This piece insulates a 400 V terminal stem from the underside of a transformer's steel cover and takes the stem's pull. Heights count downward from the cover's underside.

- The cover's hole is 45 mm. A pressboard washer, 70 outside and 2 thick, lies against the cover.
- The outer bushing's spigot, 43 mm in diameter, comes through the hole and ends at 14.
- The stem is 20 mm in diameter. Its brazed collar is 42 mm across and begins at 27. Over its first 5 mm it has two flats, 30 apart, which must not turn in your piece.

Tightening the terminal pulls the collar upward with 4 kN. The piece stands in mineral oil at up to 90 °C, with the stem carrying 577 A. Nothing else limits its room. Yearly need: 900.

The load is compression with a little bending and the surroundings are hot oil, which suits glazed porcelain, pressed green and fired. It doesn't creep, so none of the stem's pull is lost in it.

The body is 70 mm across, to match the washer, and 30 high. A 45 mm recess in its top takes the spigot with 1 mm round it and 2 mm under its end, so the two porcelains never touch end to end. A 5 mm deep recess below, 31 mm across its flats, keys the collar. Between the two recesses 11 mm of porcelain carries the 4 kN. The collar pushes inside the 45 mm circle and the washer bears outside it, so this web bends. Even if the collar bore only on the stem hole's edge, 11.5 mm inside that circle, the stress at the circle would be about 4000 × 11.5 / (π × 45 × 11² / 6) = 16 MPa, and electrical porcelain bears 50 or more in bending.

The stem passes through a 22 mm hole. From the collar round the outside to the washer there are about 40 mm of glazed surface. The lower rim is rounded by 6 mm and the upper one by 2, since sharp porcelain edges chip.

The model, in CadQuery:

```python
"""LV inner insulator.

z = 0 is the top of the 6 mm cover and z points up, so the cover's underside, from which the brief counts downward, is at z = -6.
"""

import cadquery as cq

COVER_T = 6
LV_HOLE = 45  # tank hole of a 1 kV, 630 A bushing
LV_SPIGOT = 20
CUSHION_T = 2
INNER_H = 30
LV_INNER_D = 70
LV_STEM = (20, -94, 176)  # thread, lower end, upper end
COLLAR_KEY = 5  # two flats on the collar key the stem to the porcelain
COLLAR = {12: (26, 18), 20: (42, 30)}  # outside, across the flats
INNER_END = -COVER_T - CUSHION_T - INNER_H


def key_recess(d, floor):
    """The room in a porcelain for the flats of a stem's collar."""
    outside, flats = COLLAR[d]
    room = cq.Workplane("XY", origin=(0, 0, floor)).circle(outside / 2 + 1).extrude(COLLAR_KEY)
    between_flats = cq.Workplane("XY", origin=(0, 0, floor)).rect(flats + 1, 2 * outside).extrude(COLLAR_KEY)
    return room.intersect(between_flats)


d = LV_STEM[0]
hole = LV_HOLE
outside = LV_INNER_D

hole_r, top, floor = d / 2 + 1, INNER_END + INNER_H, -LV_SPIGOT - 2

result = (
    cq.Workplane("XY", origin=(0, 0, INNER_END))
    .circle(outside / 2)
    .extrude(INNER_H)
    .edges("<Z")
    .fillet(6)
    .edges(">Z")
    .fillet(2)
    .faces(">Z")
    .workplane(origin=(0, 0, top))
    .cboreHole(2 * hole_r, hole, top - floor)
    .cut(key_recess(d, INNER_END))
)
```
